Around the robot's chest button we want an evenly lit green ring. Datum: the button's axis and the top face of its circuit board.

Four green lamps stand on the board within a 23 mm circle, round the switch. The board is 1.6 thick and has two 1.6 holes at 12.6 either side of the axis. Above it, a white surround has a 23.2 opening from 12 to 13.5 high. Its flat underside, at 12, reaches out to 26.8 diameter, and the ring must hold the surround up against the chest.

The button cap is 18.3 in diameter, with a 21.1 flange whose upper face rests 10.5 high. The cap moves 1 mm down, and a spring pushes it back up: your part must stop it there. Presses are about 5 N. 30,000 a year.

This piece has to pass light, carry the surround and stop the cap, so it is one moulding in diffusing polycarbonate, which is tough enough for all three.

A skirt with a 1.6 mm wall stands on the board outside the lamps and catches their light. At 12 high its shoulder bears under the surround. The visible ring rises through the opening, 23 outside and 18.7 inside, which leaves 0.1 to the surround and 0.2 to the cap all round. It ends 0.1 below the surround's top.

The ring's underside lies 10.5 above the board, where the cap's flange comes to rest against it. Inside the skirt that flange has 1 mm of room.

Two pegs of 1.4 enter the board's holes and keep the ring centred. They are 1.4 long, so they do not stand out behind the board.

CAD program (FreeCAD, mm):

```python
"""Light ring, about the button's axis. z = 0 lies 11 above the board's top face, and z points out of the chest."""

import FreeCAD as App
import Part
from FreeCAD import Vector

BOARD = 1.6
RING_D = 23
CAP_D = 18.3
BUTTON_TOP = 2.5
BUTTON_BOARD_Z = -11
RING_PEGS, PEG_HOLE = ((-12.6, 0), (12.6, 0)), 1.6  # they key the light ring in the board


def turned(*points):
    """A profile of (radius, height) points, revolved about Z."""
    corners = [Vector(r, 0, z) for r, z in points]
    profile = Part.Face(Part.makePolygon(corners + corners[:1]))
    return profile.revolve(Vector(0, 0, 0), Vector(0, 0, 1), 360)


bore, top = CAP_D / 2 + 0.2, BUTTON_TOP - 0.1
ring = turned((bore, top), (bore, -0.5), (11.6, -0.5), (11.8, BUTTON_BOARD_Z), (13.4, BUTTON_BOARD_Z), (13.2, BUTTON_TOP - 1.5), (RING_D / 2, BUTTON_TOP - 1.5), (RING_D / 2, top))
pegs = [Part.makeCylinder((PEG_HOLE - 0.2) / 2, BOARD - 0.2, Vector(x, y, BUTTON_BOARD_Z - BOARD + 0.2)) for x, y in RING_PEGS]

result = ring.multiFuse(pegs).removeSplitter()
Part.show(result)
```
